A flat electronics housing inside a prosthetic shin holds a lithium cell and two boards, and needs a lid that keeps water out to IP67 yet lets a beeper be heard; 1,500 a year. The housing's rim is 138 by 36 mm with corners of radius 4 and a wall of 1.2; from the middle of its lower end, the beeper lies 109.4 along and 10.2 to the right, seen from outside with that end down, under a stick-on membrane 8 mm across, and a cable clip with a base of 14 by 8 mm is stuck to the outside, 9.3 along. A moving damper comes within 4.7 mm of the rim, and service has to be able to open the housing.

With a damper passing 4.7 mm over the rim, the lid has to be thin and have no screw heads. It is a plate 1 mm thick to the rim's outline, which leaves 3.7 mm, and it is bonded with a sealant that service can cut.

Two ribs under it, 128 mm long and 1 deep, run 0.15 mm inside the housing's long walls. They centre the lid across the housing while the sealant sets, and stiffen a long thin plate. They stop 5 mm short of each end, so lengthwise the lid could slip by nearly 2 mm, which is more than the 1.2 mm wall and would open a slit. A jig therefore holds its ends flush with the rim until the sealant has set.

A 3 mm hole over the beeper lets the sound out, and the membrane closes it against water from inside. The rest of the outer face is flat, so the clip sticks anywhere it is needed. The upper edge has a 0.4 mm chamfer. The material is a flame-retardant PC-ABS because of the cell, moulded through a wide gate at one end.

The part in build123d (millimetres):

```python
"""Electronics lid."""

from build123d import *

TRAY_L = 138
TRAY_HALF = 18
TRAY_WALL = 1.2
TRAY_R = 4
LID_T = 1
VENT_AT = (109.4, -10.2)
VENT_HOLE = 3
UP = (Align.CENTER, Align.CENTER, Align.MIN)
DOWN = (Align.CENTER, Align.CENTER, Align.MAX)

with BuildPart() as lid:
    with BuildSketch():
        with Locations((TRAY_L / 2, 0)):
            RectangleRounded(TRAY_L, 2 * TRAY_HALF, TRAY_R)
    extrude(amount=LID_T)
    chamfer(lid.faces().sort_by(Axis.Z)[-1].edges(), 0.4)
    with Locations(VENT_AT):
        Cylinder(VENT_HOLE / 2, LID_T, align=UP, mode=Mode.SUBTRACT)
    # Ribs that centre it across the housing
    with Locations(*((TRAY_L / 2, way * (TRAY_HALF - TRAY_WALL - 0.6), 0) for way in (-1, 1))):
        Box(TRAY_L - 2 * TRAY_R - 2, 0.9, 1, align=DOWN)

result = lid.part
```
